Design the fixed base of a 140 mm outrunner motor for a cargo drone. z = 0 is its seat, where four M5 screws on a 42 mm circle reach 9 mm in.

A 15 x 32 x 9 bearing from z = 38 to 47 takes the thrust, 244 N either way. A 15 x 28 x 7 bearing at z = 7 to 14 must slide, pushed up by a wave washer 27.6 mm across and 1.4 high. The bearings go in from the top. The stator has a 42 mm bore, rests at z = 24 on a 58 mm hub, and has a 3.1 mm dowel hole at radius 24.5. Its coils reach down to z = 19, and it reacts 13.4 N m.

The spinning ring, 134 to 140 mm across, starts at z = 14; the shaft's 40 mm flange starts at z = 52. Three 6.5 mm leads and cooling air pass through the base. Outdoor use, 400 a year.

Both bearings must share one axis, so tower and seats are turned in one chucking from 6061-T6. The underside is turned in a second, the windows are milled, and the base is anodised with both bearing seats masked: an outdoor film of 20 µm would narrow each by about 0.02 mm, and the small bearing would no longer slide.

The upper seat is 31.99 mm for a tight fit. A shoulder below and a circlip groove above hold the bearing against thrust in both directions. Below the shoulder the bore is 28.5 mm, so the small bearing drops through untouched to its sliding seat of 28.01, above a ledge for the wave washer.

The tower is 42 mm outside, with 4 mm of wall left at the groove, and ends at z = 51, 1 mm under the flange. The stator is glued on it and rests on a 56 mm boss, where a 3 mm dowel backs up the glue: 13.4 N m / 24.5 mm is 550 N.

The 138 mm disc ends 1.5 mm below the spinning ring. Its 18 windows between 4 mm spokes let air and leads through.

CAD program (CadQuery, mm):

```python
"""Motor base."""

import math
import cadquery as cq

PITCH = {3: 0.5, 4: 0.7, 5: 0.8, 6: 1, 8: 1.25}
CORE = {3: 2.5, 4: 3.3, 5: 4.2, 6: 5, 8: 6.8}
RUN_OUT = 2  # pitches of thread past a screw's tip, and of drilled hole past the thread
DRILL_POINT = 0.3  # times the diameter
LEAD_IN = 0.5
DOWEL_PRESS = 0.02
SADDLE_WEB = 5
MOTOR_BOLTS, MOTOR_SCREW_L = 42, 14  # four M5
PAD_D, NECK_D, NECK_Z, DISC_D, DISC_LOW, DISC_TOP, DISC_EDGE = 56, 64, 6, 138, 8.5, 12.5, 2
SPOKES, SPOKE_W, SPOKE_FROM, SPOKE_TO, SPOKE_R = 18, 4, 36, 63, 3
BOSS_D, STATOR_Z, TOWER_D, TOWER_TOP, BASE_BORE = 56, 24, 42, 51, 24
DOWEL_D = 3
DOWEL_AT = 24.5
DOWEL_IN = 6
BEARING_Z = 38
SMALL_BEARING_Z = 7
BEARING_D = 32
BEARING_W = 9
SMALL_BEARING_D = 28
SMALL_BEARING_W = 7
SEAT_D = BEARING_D - 0.01
SMALL_SEAT_D = SMALL_BEARING_D + 0.01
RELIEF_BORE = 28.5
CLIP_SLOT = 1.3
STATOR_PLAY = 0.06
CLIP_Z = BEARING_Z + BEARING_W
SPACER_Z = SMALL_BEARING_Z + SMALL_BEARING_W
INTERNAL_CIRCLIP_GROOVE = 33.7  # groove diameter
WAVE_WASHER_HIGH = 1.4  # working height; it is 3.4 when free


def polar(radius, angle):
    return radius * math.cos(math.radians(angle)), radius * math.sin(math.radians(angle))


def circle_of(diameter, count, first):
    return [polar(diameter / 2, first + 360 * k / count) for k in range(count)]


def thread_depth(size, engaged):
    return engaged + RUN_OUT * PITCH[size]


def drill_depth(size, engaged):
    return engaged + 2 * RUN_OUT * PITCH[size]


def sunk(diameter, depth):
    return cq.Workplane("XY").circle(diameter / 2).extrude(-depth)


def drilled(diameter, depth):
    r = diameter / 2
    return revolved([(0, 0), (r, 0), (r, -depth), (0, -depth - DRILL_POINT * diameter)])


def tapped(size, engaged):
    return drilled(CORE[size], drill_depth(size, engaged)).union(sunk(size, thread_depth(size, engaged)))


def revolved(points):
    """A half section of (radius, z), revolved about Z."""
    return cq.Workplane("XZ").polyline(points).close().revolve(360, (0, 0, 0), (0, 1, 0))


MOTOR_HOLES = circle_of(MOTOR_BOLTS, 4, 45)


def base_profile():
    tower, bore, groove, disc, c = (TOWER_D - STATOR_PLAY) / 2, SEAT_D / 2, INTERNAL_CIRCLIP_GROOVE / 2, DISC_D / 2, LEAD_IN
    relief, seat, floor = RELIEF_BORE / 2, SMALL_SEAT_D / 2, SMALL_BEARING_Z - WAVE_WASHER_HIGH
    return [(BASE_BORE / 2, 0), (PAD_D / 2, 0), (NECK_D / 2, NECK_Z), (disc - DISC_EDGE, DISC_LOW), (disc, DISC_LOW + DISC_EDGE), (disc, DISC_TOP),
            (BOSS_D / 2, DISC_TOP), (BOSS_D / 2, STATOR_Z), (tower, STATOR_Z), (tower, TOWER_TOP - c), (tower - c, TOWER_TOP), (bore + c, TOWER_TOP), (bore, TOWER_TOP - c),
            (bore, CLIP_Z + CLIP_SLOT), (groove, CLIP_Z + CLIP_SLOT), (groove, CLIP_Z), (bore, CLIP_Z), (bore, BEARING_Z), (relief, BEARING_Z),
            (relief, SPACER_Z + 3 * c), (seat, SPACER_Z + c), (seat, floor), (BASE_BORE / 2, floor)]


def base_window():
    # half angles of the window at its inner and outer arcs, between parallel-sided spokes
    inner, outer = [180 / SPOKES - math.degrees(math.asin(SPOKE_W / 2 / r)) for r in (SPOKE_FROM, SPOKE_TO)]
    return (
        cq.Workplane("XY")
        .moveTo(*polar(SPOKE_FROM, -inner))
        .threePointArc((SPOKE_FROM, 0), polar(SPOKE_FROM, inner))
        .lineTo(*polar(SPOKE_TO, outer))
        .threePointArc((SPOKE_TO, 0), polar(SPOKE_TO, -outer))
        .close()
        .extrude(DISC_TOP)
        .edges("|Z")
        .fillet(SPOKE_R)
    )


def make_motor_base():
    base = revolved(base_profile())
    window = base_window()
    for k in range(SPOKES):
        base = base.cut(window.rotate((0, 0, 0), (0, 0, 1), 360 * k / SPOKES))
    motor_hole = tapped(5, MOTOR_SCREW_L - SADDLE_WEB).rotate((0, 0, 0), (1, 0, 0), 180)
    for x, y in MOTOR_HOLES:
        base = base.cut(motor_hole.translate((x, y, 0)))
    return base.cut(drilled(DOWEL_D - DOWEL_PRESS, DOWEL_IN + 1).translate((DOWEL_AT, 0, STATOR_Z)))


result = make_motor_base()
```
